- Turns a toy walker's leg drive: fixed on the end of a shaft, it carries the pin that moves a leg 3 mm each way.
- Shaft end: a 1.3 mm square that is spun over on the outer side. The pin must stand in line with one of the square's sides, not its corners.
- Pin: 2 mm brass with a 1.5 mm spigot, pointing outward and fixed for good.
- Inner side: a frame plate only 0.15 mm away. Nothing may stand out there.
- Outer side: the leg's slider, 4.5 mm from the crank's inner face.
- Nearest piece around it: a rivet head 3 mm across, 11 mm from the shaft, centre to centre.
- Load: up to 2.2 N at the pin, at about 130 rpm.
- 40,000 a year, two in each toy.

The leg's travel sets the distance from shaft to pin at 3 mm. A flat piece with two holes is quickest to stamp, here from 0.8 mm steel strip.

The outline is a slot shape with ends of 2.2 mm radius. It leaves at least 1.1 mm of metal round the pin's countersunk hole and 1.25 mm at the corners of the square, ample for 2.2 × 3 = 6.6 N mm. Turning, it reaches 5.2 mm from the shaft, and the rivet head's edge is 9.5 mm away.

The shaft's hole is a 1.35 mm square. It carries the torque by its shape and sets the crank's angle in quarter turns, so no jig is needed.

With 0.15 mm to the frame plate, an ordinary rivet head would rub. So the pin's 1.55 mm hole is countersunk 0.3 mm deep on that side, and the spigot is riveted flush into it. The shaft's head lies on the outer side, where there is room.

The model, in build123d:

```python
"""Crank."""

from build123d import *

WIRE_HOLE = 1.55
CRANK_SQUARE = 1.3
CRANK_T = 0.8
CRANK_R = 3
CRANK_END_R = 2.2
PIN_SINK = 0.3
sunk = True

with BuildPart() as part:
    with BuildSketch():
        with Locations((0, CRANK_R / 2)):
            SlotCenterToCenter(CRANK_R, 2 * CRANK_END_R, rotation=90)
        Rectangle(CRANK_SQUARE + 0.05, CRANK_SQUARE + 0.05, mode=Mode.SUBTRACT)
    extrude(amount=CRANK_T)
    if sunk:
        with Locations(Plane((0, CRANK_R, 0), z_dir=(0, 0, -1))):
            CounterSinkHole(WIRE_HOLE / 2, WIRE_HOLE / 2 + PIN_SINK, counter_sink_angle=90)

result = part.part
```
